- Seals the removable cover plate of a robot's connector box against drips, fume and dust.
- Datum: centre of the box's mouth.
- Box rim: 200 × 180 mm outside with 12 mm corners, 6 mm wide. It thickens inward to an 8 mm radius round each screw.
- Six M5 screws go into blind threads in the rim, at (±89, ±79) and (0, ±83) mm.
- The cover plate is flat, 4.76 mm aluminium, the same size as the rim. It may stand up to 1.5 mm off it.
- Cables and a circuit board fill the mouth, so nothing may reach inside the rim.
- 5 to 55 °C, with traces of oil. The plate comes off for service.
- 200 a year.

The rim is narrow and its screws stand in it, so one flat piece that covers the whole land is easier to place than a cord, which would have to dodge six holes. It follows the rim: 6 mm wide along the sides, with a lobe round each screw.

NBR stands the oil. I take soft closed-cell NBR sponge, 2 mm thick, squeezed to 1 mm, which evens out small errors of both faces and keeps the plate well within its 1.5 mm.

Solid 1 mm sheet, meant to be squeezed to 0.8 mm, would get that squeeze only near the screws, and wouldn't seal midway along the two 180 mm sides, where they are 158 mm apart. Solid NBR of about 4 MPa needs at least 0.8 MPa for 20%, or 4.8 N per mm of each side. Even over its full width the plate would bow 5 × 9.6 × 158⁴ / (384 × 70 000 × 1800) = 0.6 mm under that, three times the squeeze. So the sheet is sponge, and each hole holds an ISO 7089 M5 washer, 1 mm thick, as a stop. At about 0.1 MPa, or 0.6 N per mm, even a strip of the plate only 30 mm wide along each side then bows 5 × 0.6 × 158⁴ / (384 × 70 000 × 270) = 0.26 mm of a 1 mm squeeze, and the plate stands 1 mm off the rim.

The holes are 9.5 mm and the washers 9.64 to 10 mm, so the sponge grips them. They don't drop out when the plate comes off, and the gasket hangs by them on the M5 screws while it goes on. The narrowest sponge is outside the two middle holes: 90 − 83 − 4.75 = 2.25 mm. Cutting the sheet with a plotter's knife needs no die, and a changed hole costs nothing. The sponge mustn't be laser cut: it often has PVC in it, which gives off hydrogen chloride.

CAD program (build123d, mm):

```python
"""Plate gasket."""

from build123d import *

WASHER_HOLE = 9.5  # grips an ISO 7089 M5 washer, the stop for the plate
GASKET_T = 2  # soft closed-cell NBR sponge, squeezed to the washers' 1
BOX_W = 200
BOX_H = 180
BOX_WALL = 6
PLATE_HOLES = [Vector(a * 89, b * 79, 0) for a in (-1, 1) for b in (-1, 1)] + [Vector(0, b * 83, 0) for b in (-1, 1)]


def box_mouth():
    with BuildSketch(mode=Mode.PRIVATE) as mouth:  # a rib under each screw of the plate
        Rectangle(BOX_W - 2 * BOX_WALL, BOX_H - 2 * BOX_WALL)
        with Locations(*PLATE_HOLES):
            Circle(8, mode=Mode.SUBTRACT)
        fillet([v for v in mouth.vertices() if abs(v.X) > BOX_W / 2 - BOX_WALL - 0.01 or abs(v.Y) > BOX_H / 2 - BOX_WALL - 0.01], 6)
    return mouth.sketch


with BuildPart() as gasket:
    with BuildSketch():
        RectangleRounded(BOX_W, BOX_H, 12)
        add(box_mouth(), mode=Mode.SUBTRACT)
        with Locations(*PLATE_HOLES):
            Circle(WASHER_HOLE / 2, mode=Mode.SUBTRACT)
    extrude(amount=GASKET_T)

result = gasket.part
```
